We need a road wheel for a four-wheel-drive toy car that runs on hard indoor floors, 400,000 a year.

The axle is a plain rod of 1.99 to 2.02 mm whose end is 40 mm from the car's middle. A pulley hub of 5 mm diameter butts on the wheel at 35, with its 18 mm rim ending at 34.5. The wheel must find its own depth when a pupil presses it on.

A gear of 12.6 mm radius on the rear axle must clear the floor by 8 mm. The axle turns at 970 rpm in normal running and 1,200 unloaded; the car should do between 1.5 and 3.5 m/s. The axles are 82 apart and the whole car may be 145 long and 90 wide.

A hand leaning on the car puts 31 N on one wheel. The motor can put 9.5 mN m into it. Keep it light.

Floor clearance needs at least 41.2 mm of diameter, and 3.5 m/s at 1,200 rpm allows 55. I choose 47: 2.4 m/s in normal running and 10.9 mm under the gear.

It is moulded in PP, which takes knocks. The rim is solid, 5.5 deep and 4.5 wide, and is gated directly because it is the thickest wall. Six spokes, 3 thick and 3.3 wide at the waist, flare to 5.8 at the rim. If one spoke carried the whole 31 N, which acts 1.5 mm off its middle, it would see 3 MPa of compression and 9 of bending. The windows save mass.

The tread is crowned by 0.1 where the mould parts. The hub is 6 across and 5.2 long. Its bore has a 2.05 guide, then grips at 1.94, and ends in a 0.2 lip that stops on the axle's end, so the inner face lands at 35. The tread's crown lies over the grip, so the wheel load doesn't tip the hub.

The part in build123d (millimetres):

```python
"""Wheel. The inner face is z = 0; the tread is crowned at the level of the spokes' outer face."""

import math
from build123d import *

LEAD_IN = 0.3
BASE = (Align.CENTER, Align.CENTER, Align.MIN)
AXLE_D = 2
GUIDE_BORE = 2.05  # a hub slides on along its guide and grips only beyond it, so that a hand can press it
WHEEL_FIT = (1.94, 3.5)
WHEEL_D, WHEEL_W, RIM_DEPTH = 47, 4.5, 5.5  # the rim is solid
CROWN, RIM_EDGE_R = 0.1, 0.4
WHEEL_HUB_D, WHEEL_HUB_L = 6, 5.2
WHEEL_LIP = 0.2  # the axle's end stops on it
SPOKES, SPOKE_T, SPOKE_BEVEL = 6, 3, 0.4
SPOKE_ROOT_R, SPOKE_WAIST_R, SPOKE_WAIST_W, SPOKE_END_W = 3.8, 9, 3.3, 5.8
SPOKE_CORNER_R = 0.3
EJECTOR_D, EJECTOR_DEPTH = 2.5, 0.15  # marks in the rim's inner face, one at each spoke


def polar(radius, degrees):
    return radius * math.cos(math.radians(degrees)), radius * math.sin(math.radians(degrees))


def rounded_outline(corners):
    """A face from corners (x, y) or (x, y, radius)."""
    with BuildSketch(mode=Mode.PRIVATE) as outline:
        with BuildLine():
            Polyline(*[corner[:2] for corner in corners], close=True)
        make_face()
        for x, y, radius in (corner for corner in corners if len(corner) == 3):
            fillet(outline.vertices().sort_by_distance((x, y, 0))[0], radius)
    return outline.sketch


def press_bore(length, bore, grip, lip=0):
    """A hub's bore up from z = 0: lead-in, guide, grip and, where the shaft ends inside, a lip that stops it."""
    r, guide, end = bore / 2, GUIDE_BORE / 2, length - lip
    mouth = [(guide, LEAD_IN), (guide, end - grip - LEAD_IN), (r, end - grip)] if grip < end else [(r, LEAD_IN)]
    shaft_end = AXLE_D / 2 - LEAD_IN
    seat = [(r, end - r + shaft_end), (shaft_end, end), (shaft_end, length)] if lip else [(r, length)]
    with BuildPart(mode=Mode.PRIVATE) as room:
        with BuildSketch(Plane.XZ):
            Polygon((0, 0), (mouth[0][0] + LEAD_IN, 0), *mouth, *seat, (0, length), align=None)
        revolve(axis=Axis.Z)
    return room.part


def wheel_bore():
    return press_bore(WHEEL_HUB_L, *WHEEL_FIT, WHEEL_LIP)


outer, inner = WHEEL_D / 2, WHEEL_D / 2 - RIM_DEPTH
gap = 180 / SPOKES  # from a spoke's middle to a window's
end = math.degrees(math.asin(SPOKE_END_W / 2 / inner))
waist = math.degrees(math.asin(SPOKE_WAIST_W / 2 / SPOKE_WAIST_R))
with BuildSketch() as window:
    with BuildLine():
        ThreePointArc(polar(SPOKE_ROOT_R, gap), polar(SPOKE_WAIST_R, waist), polar(inner, end))
        CenterArc((0, 0), inner, end, 2 * (gap - end))
        ThreePointArc(polar(inner, 2 * gap - end), polar(SPOKE_WAIST_R, 2 * gap - waist), polar(SPOKE_ROOT_R, gap))
    make_face()
    fillet(window.vertices(), SPOKE_CORNER_R)
with BuildPart() as wheel:
    with BuildSketch(Plane.XZ):
        add(rounded_outline([(0, 0), (outer - CROWN, 0, RIM_EDGE_R), (outer, SPOKE_T), (outer - CROWN, WHEEL_W, RIM_EDGE_R),
                             (inner + CROWN, WHEEL_W, SPOKE_CORNER_R), (inner + CROWN / 2, SPOKE_T), (WHEEL_HUB_D / 2, SPOKE_T),
                             (WHEEL_HUB_D / 2 - CROWN / 2, WHEEL_HUB_L, SPOKE_CORNER_R), (0, WHEEL_HUB_L)]))
    revolve(axis=Axis.Z)
    with BuildSketch():
        with PolarLocations(0, SPOKES):
            add(window.sketch)
    extrude(amount=SPOKE_T, mode=Mode.SUBTRACT)
    chamfer([edge for rim in wheel.faces().sort_by(Axis.Z)[0].inner_wires() for edge in rim.edges()], SPOKE_BEVEL)
    with PolarLocations((outer + inner) / 2, SPOKES):
        Cylinder(EJECTOR_D / 2, EJECTOR_DEPTH, align=BASE, mode=Mode.SUBTRACT)
    add(wheel_bore(), mode=Mode.SUBTRACT)

result = wheel.part
```
